Dust drawn into a suction cup must be stopped at the metal nose in its middle. This piece holds the filter mesh there.

- Mesh: a woven steel disc, 4 mm across and 0.1 mm thick, with 0.2 mm openings.
- Depths count inward from the nose's end face. The bore is 4.5 mm H7 with a 25° lead-in, down to a shelf at 2.4 mm. A 3.4 mm air passage goes on from there.
- Nothing may stand out of the nose, because gripped parts come close.
- Suction draws dirt on to the mesh from outside. A brush must reach it there.
- Release air at 1 bar pushes outward, with 1.6 N if the mesh is blocked.
- No dust may slip round the mesh or the piece.
- A torn mesh must be replaceable.
- 5 to 60 °C, 20,000 a year.

Moulding PA6 round the mesh holds it and closes its edge at once. The bore is 3.4 mm, like the passage behind, so 0.3 mm of the mesh's edge is buried all round. The two pins that form the bore clamp the mesh in the tool.

The sleeve is 4.60 ±0.04 mm across in the 4.5 mm bore. At 2.3 mm long it stops on the shelf and ends 0.1 mm inside the nose. Its inner end has a 0.3 mm lead-in. Friction alone resists release air; I estimate 11 N for the loosest fit against the 1.6 N, to be tested.

The mesh lies 0.5 mm behind the outer end, where a soft brush reaches it. A torn one is hooked out together with the sleeve, and both are replaced. The gate sits on the outer face, clear of the press fit. Its vestige could stand out of the nose, so the sleeve is pressed in with a flat punch, narrower than the bore, which flattens it.

The part in CadQuery (millimetres):

```python
"""Filter sleeve. Heights count inward from its outer end, which lies 0.1 mm inside the nose's end face."""

import math
import cadquery as cq

AIR_D = 3.4
FILTER_BORE = 4.5  # H7
PRESS = 0.1  # on the diameter: it holds and seals the sleeve, which stops on the shelf
LEAD_L = 0.3  # lead-ins of the bore and of the sleeve
LEAD_ANGLE = 25
SLEEVE_H = 2.3
MESH_Z = 0.5  # a soft brush reaches it through the cup's mouth
MESH_D = 4
MESH_WIRE = 0.05
LEAD_W = LEAD_L * math.tan(math.radians(LEAD_ANGLE))
SLEEVE_D = FILTER_BORE + PRESS
MESH_T = 2 * MESH_WIRE

sleeve = (
    cq.Workplane("XZ")
    .polyline(
        [
            (AIR_D / 2, 0),
            (SLEEVE_D / 2, 0),
            (SLEEVE_D / 2, SLEEVE_H - LEAD_L),
            (SLEEVE_D / 2 - LEAD_W, SLEEVE_H),
            (AIR_D / 2, SLEEVE_H),
        ]
    )
    .close()
    .revolve(360, (0, 0), (0, 1))
)
# the mesh's edge is moulded in
mesh = cq.Workplane("XY", origin=(0, 0, MESH_Z)).circle(MESH_D / 2).extrude(MESH_T)

result = sleeve.cut(mesh)
```
